- Strain relief for the lead that enters a small electric gripper: a tug must stop here and not at the soldered connector.
- Datum: the circuit board's top face, midway between its two rear fixing holes.
- Those holes lie at x = ±12. M2 × 16 screws pass through them and the board's spacers into the frame, whose threads start 11.6 mm below the datum.
- Lead: round, soft jacket, 3 mm across, running along y through the datum.
- The board's edge is 3.5 mm behind, the connector's mouth 10 mm ahead.
- The gripper's cover lies 5.4 mm above the board.
- Dry indoor use; opened only for repair.
- 200 a year.

The board already needs two screws at its rear, so the clamp is a bridge under their heads and asks for no holes of its own. Its ears are 1.5 mm thick, which leaves the M2 × 16 screws 2.9 mm of engagement in the frame.

The groove is 3.3 mm wide but only 2.4 mm high. With the ears flat on the board, the 3 mm lead is squeezed by 0.6 mm, whatever the screws' torque, so the jacket can't be crushed. How hard a tug it holds is to be tested.

Between the screws the bridge rises to 4.3 mm. That leaves 1.9 mm of plastic over the groove, to resist bending, and 1.1 mm of air under the cover. It is 4.6 mm wide, so it stays on the board and well short of the connector.

At 200 a year I print it in PA12 powder, which is tough and insulates, as it lies on a live board.

The model, in CadQuery:

```python
"""Lead clamp."""

import cadquery as cq

CLEAR = {1.6: 1.8, 2: 2.2, 2.5: 2.7, 3: 3.2, 4: 4.5}
HAND_POSTS = ((12, 103.5), (12, 138.5))
CLAMP_W, CLAMP_EAR, CLAMP_H, CLAMP_GROOVE = 4.6, 1.5, 4.3, (3.3, 2.4)  # the bridge that squeezes that lead by 0.6; its groove's width and height


def pair(x, y):
    return [(x, y), (-x, y)]


posts, (wide, high) = HAND_POSTS[0][0], CLAMP_GROOVE

ears = (
    cq.Workplane("XY")
    .slot2D(2 * posts + CLAMP_W, CLAMP_W)
    .pushPoints(pair(posts, 0))
    .circle(CLEAR[2] / 2 + 0.1)
    .extrude(CLAMP_EAR)
)
bridge = (
    cq.Workplane("XY")
    .box(2 * (posts - 2.5), CLAMP_W, CLAMP_H, centered=(True, True, False))
    .edges("|Y and >Z")
    .fillet(2)
)
groove = (
    cq.Workplane("XY")
    .box(wide, 2 * CLAMP_W, high, centered=(True, True, False))
    .edges("|Y and >Z")
    .fillet(wide / 2 - 0.1)
)

result = ears.union(bridge).cut(groove)
```
